A crank's plastic grip has to spin freely on a pin, and you are designing that pin. Datum is the outer face of the crank arm.

The arm is 5 mm thick and tapped M10 × 1.5; an M10 locknut goes on behind it, for which allow 11.4 mm. The grip starts 0.5 mm outside the datum and is 105 mm long. Its bore is 10.3 mm for the first 3 mm, then widens evenly from 10.4 to 12.1 mm at 97 mm from its start. There an inner face takes the pin's thrust, at the bottom of a pocket 8 mm deep and 18.4 mm wide. The pin must hold the grip on and stay below its end. It is fitted from the grip's end, with a screwdriver.

The hand pushes sideways with up to 200 N at mid-grip. Yearly need: 60,000. Rain is normal.

The weak point is the thread root at the arm's face. There 200 N at 53 mm gives 10.6 N·m, and on an 8.16 mm root that is about 200 MPa; a push at the grip's very end doubles it. I use bolt steel 23MnB4, hardened and tempered to 28 HRC.

The 19 mm of thread passes the arm and the locknut with at least 2.6 mm over. The shank is 10 mm. Near the head it swells through a short cone to an 11.6 mm neck, 4 mm long, because the grip's bore has widened there and a plain 10 mm shank would leave the end loose.

The head is 14 mm across and 4 mm high, with its underside at 98 mm. That gives the grip 1 mm of end play in all, and the head's top stays 3.5 mm below the grip's end. It has a 1.6 mm screwdriver slot.

Such a shape is cold headed and thread rolled, then zinc plated.

CAD program (OpenSCAD, mm):

```openscad
// Grip pin.

$fn = 96;

GRIP_L = 105;
RECESS = 8;
PIN_D = 10;
PIN_THREAD_L = 19;
PIN_NECK = 11.6;
PIN_NECK_L = 4;
PIN_HEAD = 14;
PIN_HEAD_H = 4;
PIN_SLOT = 1.6;
PIN_EDGE = 2;
PIN_L = GRIP_L - RECESS + 1;

top = PIN_L + PIN_HEAD_H;

module pin() {
    rotate_extrude()
        polygon(concat(
            [[0, top]],
            [for (i = [0 : $fn / 4])
                let (a = 90 - i * 360 / $fn)
                [PIN_HEAD / 2 - PIN_EDGE + PIN_EDGE * cos(a),
                 top - PIN_EDGE + PIN_EDGE * sin(a)]],
            [
                [PIN_HEAD / 2, PIN_L],
                [PIN_NECK / 2, PIN_L],
                [PIN_NECK / 2, PIN_L - PIN_NECK_L],
                [PIN_D / 2, PIN_L - PIN_NECK_L - 2],
                [PIN_D / 2, -PIN_THREAD_L],
                [0, -PIN_THREAD_L]
            ]
        ));
}

module slot() {
    translate([0, 0, top])
        cube([PIN_HEAD + 1, PIN_SLOT, PIN_HEAD_H], center = true);
}

difference() {
    pin();
    slot();
}
```
